Inside a hobby servo, a circuit board lies flat on two ribs at its loose end, with a sensor hanging above it. Something has to keep the board down and the two apart when the servo is shaken or dropped.

- Gap between board and sensor: 13.6 mm.
- Free place on the board, along the case from its middle: from 7.0 mm (a capacitor) to 12.0 mm (solder joints of the lead). Across: 3.8 mm to each side of the centre line.
- Three thin sensor wires must find room round it.
- It must not conduct or scratch, and must allow for scatter in the gap.
- It is fitted to the sensor before the board goes in.
- 100,000 a year, at very low cost.

A soft spring that doesn't conduct is wanted, and a piece of foam is the cheapest one. The gap is 13.6 mm, but the pad needn't come from sheet that thick. I cut it from 4 mm sheet and stand it on edge, so the die sets its height.

That height is 15.1 mm, 1.5 mm more than the gap. The pad is squeezed by about a tenth, which presses the board onto its ribs and still leaves some force when the gap comes out larger.

It is 6 mm wide and 4 mm thick, which fits between the capacitor and the lead's solder joints and leaves room at its sides for the sensor's wires to lie round it. The corners are rounded by 0.5 mm. It is stuck to the sensor, so it hangs in place while the board is laid in.

The model, in CadQuery:

```python
"""Foam pad, drawn flat as it is cut, about its own middle. In the case it stands up: y here is its height, and z runs along the case."""

import cadquery as cq

UPPER_SEAM = 23
REBATE = 1  # the plate that carries the sensor lies this deep below the case's upper seam
DECK_Z = UPPER_SEAM - REBATE
POT_H = 4.5
POT_Z = DECK_Z - POT_H
BOARD_Z, BOARD_T = 3.1, 0.8
BOARD_TOP = BOARD_Z + BOARD_T
FOAM_W = 6
FOAM_T = 4
FOAM_R = 0.5
FOAM_SQUEEZE = 1.5
FOAM_H = POT_Z - BOARD_TOP + FOAM_SQUEEZE

pad = (
    cq.Workplane("XY")
    .rect(FOAM_W, FOAM_H)
    .extrude(FOAM_T)
    .edges("|Z")
    .fillet(FOAM_R)
)

result = pad
```
